Inside a syringe pump, a nitrided steel worm turns the ball screw through this wheel at 60 to 1, with an estimated 27 N m at full pressure and 33 N m when a shear key between wheel and screw breaks, after which the screw must be able to spin inside the wheel. The single-start right-hand worm has module 1.5, a 17.5 mm pitch diameter and a 20 degree pressure angle, and its axis crosses 53.75 mm from the screw's; measured from the height of that axis, the screw's 16.97 mm seat runs from a shoulder 7.2 mm above to a shim 21.2 mm below, with a 5 mm cross hole for the key 14 mm below. Walls stand 100 mm apart around the wheel, a felt keeps the worm oiled, and the shop, which makes 400 a year, has a hobbing machine without radial feed.

Sliding under load against a hard steel worm calls for bronze, here CuSn12, and the same metal serves as a plain bearing once the key has broken. The 17 mm bore leaves 0.03 mm on the screw's seat for that.

Sixty teeth of module 1.5 give a 90 mm pitch diameter, which fits the 53.75 mm centre distance. The face is 14 mm wide. The rim is throated and the tooth gaps curve round the worm, so the teeth bear along lines. A hob fed along the wheel's axis would cut straight gaps that don't fit, so the blank is turned with its throat and the teeth are milled on five axes. Backlash is 0.15 mm.

The rim is 94.5 mm across, 2.75 mm clear of each wall. Below it a hub, 30 mm across and 14 mm long, holds the key in a 5 mm cross hole.

The part in FreeCAD (millimetres):

```python
"""Worm wheel. Throated, so that its teeth wrap the worm and bear along lines."""

import math
import FreeCAD as App
import Part
from FreeCAD import Vector

BOTH = (1, -1)
MODULE, TEETH, FACE, BACKLASH, ROOT_ROOM, PRESSURE_ANGLE = 1.5, 60, 14, 0.15, 0.4, 20
WORM_D = 17.5  # lead angle 4.9 degrees: once at rest, it holds the piston with the motor off
WORM_LEAD, WHEEL_D = math.pi * MODULE, MODULE * TEETH
RIM_R, THROAT_R = WHEEL_D / 2 + 1.5 * MODULE, WORM_D / 2 - MODULE
WORM_X, GEAR_Z = -(WHEEL_D + WORM_D) / 2, 64
SHAFT_D, HUB_D, HUB_L, KEY_D, KEY_Z = 17, 30, 14, 5, 50
ORIGIN, Z_AXIS = Vector(0, 0, 0), Vector(0, 0, 1)


def solid_section(profile, bore=0):
    """The half section inside a turned outline of (radius, z)."""
    points = [(bore / 2, profile[0][1]), *profile, (bore / 2, profile[-1][1])]
    corners = [Vector(r, 0, z) for r, z in points]
    return Part.Face(Part.makePolygon(corners + corners[:1]))


def spline(points, **tangents):
    curve = Part.BSplineCurve()
    curve.interpolate(Points=points, **tangents)
    return curve.toShape()


WHEEL = [(HUB_D / 2 - 0.5, -FACE / 2 - HUB_L), (HUB_D / 2, 0.5 - FACE / 2 - HUB_L), (HUB_D / 2, -FACE / 2),
         (RIM_R, -FACE / 2), (RIM_R, FACE / 2)]


def worm_gap(radius):
    """Width of the worm's groove at a radius."""
    return WORM_LEAD / 2 + 2 * (radius - WORM_D / 2) * math.tan(math.radians(PRESSURE_ANGLE))


def wheel_gap(z):
    """The tooth gap that the worm's thread rolls out at the height z, with a round root."""
    r, rise, slope = WORM_D / 2, WORM_LEAD / math.tau, math.tan(math.radians(PRESSURE_ANGLE))
    crest, root = [math.sqrt((r + MODULE + more) ** 2 - z ** 2) - r for more in (0, ROOT_ROOM)]  # depths inside the pitch line

    def contact(depth, side):
        radius = math.hypot(r + depth, z)
        flank = side * (WORM_LEAD - worm_gap(radius) + BACKLASH) / 2 - rise * math.asin(z / radius)
        along = depth * radius / (side * slope * (r + depth) - rise * z / radius)  # there its normal meets the pitch point
        turn = App.Rotation(Z_AXIS, math.degrees(2 * (along - flank) / WHEEL_D))
        return turn.multVec(Vector(depth - WHEEL_D / 2, along, 0))

    left_points, right_points = [[contact(crest - (crest + 1.5 * MODULE) * k / 4, side) for k in range(5)] for side in BOTH]
    left, right = spline(left_points), spline(right_points)
    bottom = (left_points[0] + right_points[0]).normalize() * (WHEEL_D / 2 - root)
    round_root = spline([left_points[0], bottom, right_points[0]],
                        InitialTangent=left.tangentAt(left.FirstParameter) * -1,
                        FinalTangent=right.tangentAt(right.FirstParameter))
    top = Part.makeLine(left_points[-1], right_points[-1])
    return Part.Wire([left, top, right, round_root]).translated(Vector(0, 0, z))


# solid, not ruled, not closed, up to degree 8
gap = Part.makeLoft([wheel_gap(k * (FACE + 1) / 6) for k in range(-3, 4)], True, False, False, 8)

wheel = solid_section(WHEEL, SHAFT_D).revolve(ORIGIN, Z_AXIS, 360)
wheel = wheel.cut(Part.makeTorus(-WORM_X, THROAT_R))
wheel.rotate(ORIGIN, Z_AXIS, 180 / TEETH)  # puts the seams of the rim and throat in a tooth gap
wheel = wheel.cut(Part.makeCylinder(KEY_D / 2, 2 * HUB_D, Vector(-HUB_D, 0, KEY_Z - GEAR_Z), Vector(1, 0, 0)))
wheel = wheel.cut([gap.rotated(ORIGIN, Z_AXIS, (180 + 360 * k) / TEETH) for k in range(TEETH)])

result = wheel
Part.show(result)
```
